This cap closes the top of a hydraulic filter element and holds the epoxy that seals the paper pack's end. Take its outer face as zero and measure inward. A plastic valve body passes out through the face with a 46 mm boss. Outside the face, one side of the boss carries a length of thread 0.6 mm high, and the cap must pass over it in assembly. Behind the face the body has a 52 mm drum from 1.3 mm, then a flange 86.9 mm across, with a 1.8 mm rounded edge, whose front must rest on the cap at 10.8 mm. An 86 mm perforated tube starts at 14.3 mm, and epoxy stands up to 18.3 mm. A coil spring of 3 mm round wire, 49 mm mean diameter, presses on the face round the boss, with a proof load of 120 N. The cap must stay within 100 mm diameter and resist rust in storage and oil to 95 °C. Yearly need: 30,000.

The cap has to be a tight trough, a spring seat and a ledge in one, which suits a drawn cup. It is 0.8 mm DC01, a drawing steel, drawn, redrawn for the step, pierced and trimmed, then bright zinc plated.

The 89 mm skirt leaves 87.4 mm inside, so the flange has 0.25 mm a side and the tube 0.7 mm for epoxy. The rim at 20 mm stands 1.7 mm above the epoxy. A 78 mm step, 10 mm high, makes room for the drum and puts the ledge's inner side at 10.8 mm.

The hole is 47.5 mm. It clears the boss by 0.75 mm a side and passes over the thread with 0.15 mm to spare, yet the spring wire still touches the face 0.75 mm outside its edge. Bends have inside radii of at least 1.6 mm, twice the thickness, so that the sheet draws without tearing.

The part in FreeCAD (millimetres):

```python
"""Valve cap."""

import FreeCAD as App
import Part
from FreeCAD import Vector

CAP_D, CAP_H = 89, 20
STEP_D, STEP_H, STEP_R, CAP_BEND = 78, 10, 3, 1.6
CAP_T, CAP_BORE = 0.8, 47.5


def circle_edges(shape, diameter, z):
    """The circular edges of the given diameter at height z."""
    return [
        e
        for e in shape.Edges
        if isinstance(e.Curve, Part.Circle)
        and abs(e.Curve.Radius - diameter / 2) < 1e-4
        and abs(e.Curve.Center.z - z) < 1e-4
    ]


# The valve cap's outside, from the face to the rim
step = Part.makeCylinder(STEP_D / 2, STEP_H)
rim = Part.makeCylinder(CAP_D / 2, CAP_H - STEP_H, Vector(0, 0, STEP_H))
cap = step.fuse(rim).removeSplitter().Solids[0]
cap = cap.makeFillet(CAP_BEND, circle_edges(cap, STEP_D, STEP_H))
cap = cap.makeFillet(CAP_BEND + CAP_T, circle_edges(cap, CAP_D, STEP_H))
cap = cap.makeFillet(STEP_R, circle_edges(cap, STEP_D, 0)).Solids[0]

# Hollow from the rim, then bore the face
top = max(cap.Faces, key=lambda f: f.CenterOfMass.z)
cap = cap.makeThickness([top], -CAP_T, 1e-4, True)
cap = cap.cut(Part.makeCylinder(CAP_BORE / 2, CAP_H))

result = cap
Part.show(result)
```
